A prosthetic hand closes four fingers with one motor. Two floating carriers share out the pull, and this is the carrier: 20 a year, two in each hand.

1. It holds two pulleys in line, each 10 mm across and 3 mm wide, on a ball bearing whose inner ring is 3 mm inside and 5.4 mm outside. Each turns on a steel pin, 3 × 6 mm.
2. The motor's cord goes round one pulley and leaves at one end. The fingers' cord goes round the other and leaves at the opposite end. Both falls of each cord are 9.4 mm apart and level with the pulleys' middle.
3. Each cord loads its pulley with 167 N, so the two pull the carrier apart.
4. The cord is 0.4 mm thick and, when slack, must not slip down beside a pulley.
5. The carrier slides 22.3 mm in a closed lane 45.8 mm long, 10.8 mm wide and 6.6 mm high.

Pulled from both ends, the carrier is in effect a short tension link with a pulley at each end. Sintered PA12 makes it in one piece and slides well in its lane.

Two plates, each 1.2 mm thick, lie above and below the pulleys. A post on each side joins them at mid-length, where no cord passes, so both ends stay open for the falls. The body is 20.4 × 10.2 × 6 mm, which leaves 0.3 mm all round in the lane and more travel than is needed.

The pins are 10.3 mm apart, so 0.3 mm separates the pulleys. The plates also stand 0.3 mm off their faces. A 0.4 mm cord cannot enter either gap. Low 5 mm bosses touch only the bearings' inner rings.

The plates' section beside a pin hole is 2 × 1.2 × (10.2 − 3.2) = 17 mm², which carries 167 N at 10 MPa. The holes are drilled to size and the pins bonded, as a print would not hold a press fit.

CAD program (FreeCAD, mm):

```python
"""Slider. Two plates, joined by a post on each side; a pulley goes in at each end."""

import FreeCAD as App
import Part
from FreeCAD import Vector

AXLE_D = 3
LEAD_IN = 0.3
GLUE_PLAY = 0.1
PIN_HOLE_D = AXLE_D + GLUE_PLAY
PULLEY_ROOM_D = 10.5
PULLEY_ROOM_H = 3.6
RING_BOSS_D, RING_BOSS_H = 5, 0.25  # on each side of a pulley a boss meets the inner ring alone
SLIDER_L = 20.4
SLIDER_W = 10.2
SLIDER_H = 6
SLIDER_PINS = 10.3


def centred_box(length, width, height, x=0):
    return Part.makeBox(length, width, height, Vector(x - length / 2, -width / 2, -height / 2))


slider = centred_box(SLIDER_L, SLIDER_W, SLIDER_H)
slider = slider.makeFillet(3, [e for e in slider.Edges if e.BoundBox.ZLength > SLIDER_H / 2])

room = [centred_box(SLIDER_PINS, SLIDER_W / 2, PULLEY_ROOM_H)]
bosses = []
holes = []
for side in (1, -1):
    x = side * SLIDER_PINS / 2
    room.append(Part.makeCylinder(PULLEY_ROOM_D / 2, PULLEY_ROOM_H, Vector(x, 0, -PULLEY_ROOM_H / 2)))
    room.append(centred_box(10, SLIDER_W + 1, PULLEY_ROOM_H, side * (SLIDER_PINS + 6) / 2))
    for z in (-PULLEY_ROOM_H / 2, PULLEY_ROOM_H / 2 - RING_BOSS_H):
        bosses.append(Part.makeCylinder(RING_BOSS_D / 2, RING_BOSS_H, Vector(x, 0, z)))
    hole = Part.makeCylinder(PIN_HOLE_D / 2, SLIDER_H, Vector(x, 0, -SLIDER_H / 2))
    sink = Part.makeCone(PIN_HOLE_D / 2, PIN_HOLE_D / 2 + LEAD_IN, LEAD_IN, Vector(x, 0, SLIDER_H / 2 - LEAD_IN))
    holes.append(hole.fuse(sink))

slider = slider.cut(room[0].multiFuse(room[1:]).removeSplitter())
slider = slider.multiFuse(bosses).removeSplitter()
for hole in holes:
    slider = slider.cut(hole)

result = slider.removeSplitter()
Part.show(result)
```
